This is the left outer cover of a surgical robot's cart, from base plate to roof. Datum: x forward from the rear axle, y to the left, z up from the floor.

- It meets the middle covers at y = 100. Head outline there: back x = −222, roof z = 1412, front leaning 7° through (222, 1250), and between front and roof a slope from (217, 1290) to (112, 1412), both its corners rounded 110 mm; the roof's back corner is rounded 24 mm. Body back: x = −272, with a shoulder rising forward at 11° through z = 1028 above the axle, and a 60 mm radius between the two.
- The nose cover meets it on a plane through (367, 325), tilted 19°. At y = 100 the front runs down into the nose's top, which falls forward at 19°, with a 36 mm radius.
- Base plate: top at z = 147. Mounting blocks inside the foot need its inner face at y = 236.5.
- Head frame: flat face at y = 118.5, with M5 threads at (x, z) = (−158, 1322), (−8, 1320), (19, 1132), (−158, 1092).
- Wheel: 240 mm across, axle at z = 120, passing through the side.
- Stop button, 22 mm, at (110, 1345); light lead at (−63, 1384).
- Flame-retardant; takes disinfectant and a 250 N push.
- 40 a year.

A cover over 1.2 m high, needed 40 times a year, suits vacuum forming: one single-sided form, which can be reworked. Flame-retardant ABS with a 3.5 mm wall forms well and takes paint.

The form pulls along y, so every side has draft: 2° round the head, 16° on the shoulder's top and front, 8° at the back, and 1° on the strip that runs on into the nose's top. The draw is about 140 mm. Edges are rounded, 18 mm on the head and 42 mm on the body, and the crease between them has 12 mm, so the sheet doesn't thin at a sharp corner. Where the front runs into the strip of the nose's top, the crease has 36 mm, like the middle cover beside it. Left sharp, it would thin the sheet, and the middle cover would stand 6 mm proud. This round is built of straight strips, which meet at up to 23° and are smoothed on the form. It dies out at about y = 210, past the edge of the nose's top.

From there down the nose's side the crease is still sharp. It turns about 60° at the top and 16° at the foot, and the sheet would thin there. It must get 12 mm, like the crease between head and body, before the form is made.

Head and body are one piece, with no seam to clean across the shoulder. Trimming leaves 0.5 mm to the middle covers and to the nose's plane, and 1 mm over the base plate. The wheel opening is 264 mm across, 12 mm clear all round.

The head lies flat on the frame. The broad flank below has only its shape for stiffness, so the 250 N push there is to be tested.

CAD program (CadQuery, mm):

```python
"""Left shell."""

import math
import cadquery as cq

BAND_Y, SEAM = 100, 0.5  # half width of the middle covers; gap between covers
TOWER_Y, BODY_Y = 122, 240  # half widths of head and body
HEAD_BACK, BODY_BACK, ROOF = -222, -272, 1412
FRONT_X, FRONT_Z, FRONT_LEAN = 222, 1250, 7  # a point on the leaning front, and its angle
BROW_X, BROW_Z, BROW_R, ROOF_R = 112, 1290, 110, 24
SHOULDER_X, SHOULDER_Z, SHOULDER_RISE = 238, 1028, 11  # the swept shoulder: its front corner, height over the axle, angle
SHOULDER_DRAFT, BACK_DRAFT, SHOULDER_R, TOWER_R, TOWER_DRAFT = 16, 8, 42, 18, 2
SHOULDER_FRONT_R, SHOULDER_BACK_R, CREASE_R = 95, 60, 12
SHELL_WALL = 3.5
NOSE_X, NOSE_Z, NOSE_SLOPE = 367, 325, 19  # top of the nose's seam, and the fall of its top
NOSE_TIP, NOSE_Y, NOSE_R, NOSE_DRAFT, NOSE_FOOT, NOSE_EDGE = 706, 239, 95, 3, 136, 24
NOSE_TOP_Y, NOSE_TOP_L, NOSE_TOP_R, NOSE_BEVEL = 176, 318, 50, 50
KNEE_R = 36  # the round where the front runs into the nose's top
# Its sections: y, and how far the front lies back and the nose's top lies down there, from where they are at the middle covers; the last is buried, so that the round dies out
KNEE = [(90, 0, 0), (104, 0.3, 0.2), (112, 3, 0.4), (122, 10.5, 0.6), (168, 23.6, 1.4), (176, 25.9, 2.6), (184, 28.2, 7), (200, 32.8, 20.4), (224, 52, 51)]
PANEL_SCREWS = [(-158, 1322), (-8, 1320), (19, 1132), (-158, 1092)]
LIGHT_X = -63
LIGHT_Z = 1384
BUTTON_HOLE = 22.5
SIDE_STOP = (110, 1345)
BASE_Z = 135
BASE_T = 12
DECK = BASE_Z + BASE_T
WHEEL_D = 240
ARCH_GAP = 8
AXLE_Z = WHEEL_D / 2
CLEAR = {2: 2.4, 3: 3.4, 4: 4.5, 5: 5.5, 6: 6.6, 8: 9, 10: 11}


def sin(degrees):
    return math.sin(math.radians(degrees))


def cos(degrees):
    return math.cos(math.radians(degrees))


def tan(degrees):
    return math.tan(math.radians(degrees))


def side(y, way=-1):
    """A workplane at y whose y is z; looking toward -y its x is x."""
    return cq.Workplane(cq.Plane(origin=(0, y, 0), xDir=(-way, 0, 0), normal=(0, way, 0)))


def outline(corners, sketch):
    """A closed wire through (x, y, radius) corners on that workplane; the first corner is sharp."""
    points = [cq.Vector(x, y) for x, y, _ in corners]
    sketch = sketch.moveTo(points[0].x, points[0].y)
    for k in range(1, len(corners)):
        here, radius = points[k], corners[k][2]
        if not radius:
            sketch = sketch.lineTo(here.x, here.y)
            continue
        a = (points[k - 1] - here).normalized()
        b = (points[(k + 1) % len(points)] - here).normalized()
        half = math.acos(a.dot(b)) / 2
        reach = radius / math.tan(half)
        start, end = here + a * reach, here + b * reach
        middle = here + (a + b).normalized() * (radius / math.sin(half) - radius)
        sketch = sketch.lineTo(start.x, start.y).threePointArc((middle.x, middle.y), (end.x, end.y))
    return sketch.close().val()


def inset(corners, by, wall=None):
    """The corners with each side moved to its left, by one distance or by one for each; the radii follow by wall."""
    count, out = len(corners), []
    by = list(by) if isinstance(by, (list, tuple)) else [by] * count
    ways = [(cq.Vector(*corners[(k + 1) % count][:2]) - cq.Vector(*c[:2])).normalized() for k, c in enumerate(corners)]
    for k, corner in enumerate(corners):
        a, b, da, db = ways[k - 1], ways[k], by[k - 1], by[k]
        turn = a.x * b.y - a.y * b.x
        radius = corner[2] - math.copysign(1, turn) * (db if wall is None else wall) if len(corner) > 2 and corner[2] else 0
        out.append((corner[0] + (da * b.x - db * a.x) / turn, corner[1] + (da * b.y - db * a.y) / turn, radius))
    return out


def ruled_loft(sections):
    return cq.Workplane(obj=cq.Solid.makeLoft(sections, True)).clean()


def holes(sketch, points, d, depth):
    """Cutters for holes into the face on that workplane."""
    return sketch.pushPoints(points).circle(d / 2).extrude(-depth)


def front_at(z):
    return FRONT_X + (FRONT_Z - z) * tan(FRONT_LEAN)


def shoulder_at(x):
    return SHOULDER_Z + x * tan(SHOULDER_RISE)


NOSE_TOP = cq.Plane(origin=(NOSE_X, 0, NOSE_Z), xDir=(cos(NOSE_SLOPE), 0, -sin(NOSE_SLOPE)), normal=(sin(NOSE_SLOPE), 0, cos(NOSE_SLOPE)))
TOWER = [(HEAD_BACK, 0), (front_at(0), 0), (front_at(BROW_Z), BROW_Z, BROW_R), (BROW_X, ROOF, BROW_R), (HEAD_BACK, ROOF, ROOF_R)]
BULGE = [(BODY_BACK, 0), (front_at(0) - 3, 0), (SHOULDER_X, shoulder_at(SHOULDER_X), SHOULDER_FRONT_R), (BODY_BACK, shoulder_at(BODY_BACK), SHOULDER_BACK_R)]


def on_both(edge, *bodies):
    middle = cq.Vertex.makeVertex(*edge.positionAt(0.5).toTuple())
    return all(middle.distance(body.shells().val()) < 0.01 for body in bodies)


def drafted(corners, drafts, half_width, edge, wall):
    """A side outline drawn out toward -y with draft, and its edge rounded; wall gives the room inside it."""
    sections = [outline(inset(corners, [(y - BAND_Y) * tan(d) + wall / cos(d) for d in drafts], wall), side(-y)) for y in (BAND_Y - 30, half_width - wall)]
    return (
        ruled_loft(sections)
        .faces("<Y")
        .edges()
        .filter(lambda e: e.Center().z > 100)
        .fillet(edge - wall)
    )


def nose_body(wall=0.0, draft=0):
    """The sloping nose, run back into the tower; where a side shell carries it on, its top has draft."""
    plan = [(120, -NOSE_Y), (NOSE_TIP, -NOSE_Y, NOSE_R), (NOSE_TIP, NOSE_Y, NOSE_R), (120, NOSE_Y)]
    top = [(-320, -NOSE_TOP_Y), (NOSE_TOP_L, -NOSE_TOP_Y, NOSE_TOP_R), (NOSE_TOP_L, NOSE_TOP_Y, NOSE_TOP_R), (-320, NOSE_TOP_Y)]
    above = (
        cq.Workplane(NOSE_TOP)
        .transformed(rotate=(draft, 0, 0), offset=(0, -BAND_Y, -wall))
        .rect(4000, 4000)
        .extrude(500)
    )
    crown = (
        ruled_loft([
            outline(inset(top, wall / cos(NOSE_BEVEL) - depth * tan(NOSE_BEVEL)), cq.Workplane(NOSE_TOP).transformed(offset=(0, 0, -depth)))
            for depth in (340, wall - 10)
        ])
        .cut(above)
        .faces(cq.selectors.DirectionMinMaxSelector(NOSE_TOP.zDir, True))
        .edges()
        .fillet(NOSE_EDGE - wall)
    )
    walls = ruled_loft([
        outline(inset(plan, wall + (z - NOSE_FOOT) * tan(NOSE_DRAFT)), cq.Workplane("XY", origin=(0, 0, z)))
        for z in (NOSE_FOOT - 20, 440)
    ])
    return (
        walls.intersect(crown)
        .edges()
        .filter(lambda e: e.positionAt(0.5).x > 150 and on_both(e, walls, crown))
        .fillet(NOSE_EDGE - wall)
    )


def knee_body(wall):
    """Fills the crease between front and nose's top; it is sunk a little into both, so that only its round shows."""
    rise = (NOSE_X - front_at(NOSE_Z)) * tan(NOSE_SLOPE) / (1 - tan(NOSE_SLOPE) * tan(FRONT_LEAN))
    knee, room = NOSE_Z + rise, wall / sin(NOSE_BEVEL)
    corners = [(150, 150), (NOSE_X, NOSE_Z), (front_at(knee), knee, KNEE_R), (front_at(450), 450)]
    return ruled_loft([outline(inset(corners, [0, down + room, back + room, 0], wall), side(-y)) for y, back, down in KNEE])


def side_body(wall=0.0):
    """Head, swept shoulder and foot of the right side shell as one solid."""
    tower = drafted(TOWER, [0] + 4 * [TOWER_DRAFT], TOWER_Y, TOWER_R, wall)
    bulge = drafted(BULGE, [0, SHOULDER_DRAFT, SHOULDER_DRAFT, BACK_DRAFT], BODY_Y, SHOULDER_R, wall)

    def in_crease(edge):
        middle = edge.positionAt(0.5)
        return middle.y < 29 - BAND_Y and middle.z > 10 and on_both(edge, tower, bulge)

    return (
        tower.union(bulge)
        .edges()
        .filter(in_crease)
        .fillet(CREASE_R + wall)
        .union(nose_body(wall, 1))
        .union(knee_body(wall))
    )


WHEEL_OPENING = WHEEL_D + 3 * ARCH_GAP


def seam_at(z):
    return NOSE_X + (z - NOSE_Z) * tan(NOSE_SLOPE)


def make_right_shell():
    room = cq.Workplane("XY").box(2000, 400, 2000, centered=(True, False, False)).translate((0, -BAND_Y - SEAM - 400, DECK + 1))
    front = (
        side(0)
        .polyline([(seam_at(z) - SEAM, z) for z in (NOSE_Z + 15, 100)] + [(800, 100), (800, NOSE_Z + 15)])
        .close()
        .extrude(300)
    )
    return (
        side_body()
        .intersect(room)
        .cut(side_body(SHELL_WALL))
        .cut(front)
        .cut(holes(side(-BODY_Y - 1), [(0, AXLE_Z)], WHEEL_OPENING, 20))
        .cut(holes(side(-TOWER_Y), PANEL_SCREWS, CLEAR[5], 10))
        .cut(holes(side(-TOWER_Y), [(LIGHT_X, LIGHT_Z)], CLEAR[5], 10))
    )


result = (
    make_right_shell()
    .mirror("XZ")
    .cut(holes(side(TOWER_Y, 1), [(-SIDE_STOP[0], SIDE_STOP[1])], BUTTON_HOLE, 10))
)
```
